Two thin polycarbonate shells form the body of a small flying car, and they must act as one closed box in twist. This part ties them across their seam at four places, 1,200 a year.

Take the screw's axis at the lower shell's inside face as the datum, y outboard and z up. The lower shell is flat there, and an M2.5 x 6 screw comes up through its 0.5 mm skin. The seam is at z = 13. Above it, the upper shell's inside wall passes through (y, z) = (13, 14), (11.75, 18.5) and (9.9, 23).

Full thrust on one side in front and on the other behind puts about 12 N on each tie, lengthwise along the seam. The lower shell has to come off for service; the upper one need not part from the tie.

Only one shell has to come off, so the lug is glued to the upper shell and screwed to the lower. I mill it from 6 mm polycarbonate, the shells' own material, which takes the same glue and can come from offcuts.

Its outer face is an arc through the wall's three given points. That face is 9.5 mm long and 6 mm wide, or 57 mm², so 12 N puts a mean shear of only 0.2 MPa into the glue. It starts 1 mm above the seam, clear of the lower shell.

The 12 N comes in at the foot, though, about 17 mm off the plane of that face and, measured along its slope, 14 mm below its middle. If the glue alone had to resist those levers, 12 x 17 = 204 N mm over a section modulus of 9.5 x 6² / 6 = 57 mm³ would pull at its edges with 3.6 MPa, and 12 x 14 = 168 N mm would twist it with about 1.6 MPa more in shear. Together that is a little over 4 MPa. A structural acrylic holds around 10 MPa on polycarbonate, so the glue is strong enough, with a margin of about two.

The foot is 7 mm wide and flat on the lower shell. From there the body slants outboard to the wall, with a 4 mm radius in its inner corner. The M2.5 thread runs up through the foot and has about 8 mm of material on its axis, more than the 5.5 mm that the screw reaches. The whole profile is flat, so one cut round the outline makes it, and only the thread needs a second set-up.

The part in FreeCAD (millimetres):

```python
"""Seam lug. Glued into the upper shell and screwed to the lower, four of them close the body into a box that resists twist"""

import math

import FreeCAD as App
import Part
from FreeCAD import Vector

DECK_Z, DECK_T = 84, 6
KEEL_Z = DECK_Z - DECK_T
LUG_Y = {-1: 50, 1: 50.1}
BELLY_POST_L = 10
BELLY_SEAT_Z = KEEL_Z - BELLY_POST_L
LUG_FACE = [(63, 82), (61.75, 86.5), (59.9, 91)]  # y from the car's middle, z from the ground: it follows the upper shell's wall
LUG_FOOT, LUG_BACK = 7, [(56.5, 90), (57, 81), (46.5, 74)]


def lug_outline():
    """Across the body, from the lug's screw and foot. Here x is outboard and y is up; the thickness lies along z."""
    face, back = ([Vector(y - LUG_Y[-1], z - BELLY_SEAT_Z, 0) for y, z in points] for points in (LUG_FACE, LUG_BACK))

    # The inner corner of the back is rounded
    radius = 4
    corner = back[1]
    up = (back[0] - corner).normalize()
    down = (back[2] - corner).normalize()
    half = up.getAngle(down) / 2
    reach = radius / math.tan(half)
    start, end = corner + up * reach, corner + down * reach
    middle = corner + (up + down).normalize() * (radius / math.sin(half) - radius)

    upper = Part.makePolygon([face[-1], back[0], start])
    lower = Part.makePolygon([end, back[2], Vector(-LUG_FOOT / 2, 0, 0), Vector(LUG_FOOT / 2, 0, 0), face[0]])
    edges = [Part.Arc(*face).toShape()] + upper.Edges + [Part.Arc(start, middle, end).toShape()] + lower.Edges
    return Part.Face(Part.Wire(edges))


outline = lug_outline()
lug = outline.translated(Vector(0, 0, -DECK_T / 2)).extrude(Vector(0, 0, DECK_T))
hole = Part.makeCylinder(2.5 / 2, BELLY_POST_L + 2, Vector(0, -1, 0), Vector(0, 1, 0))

result = lug.cut(hole)
Part.show(result)
```
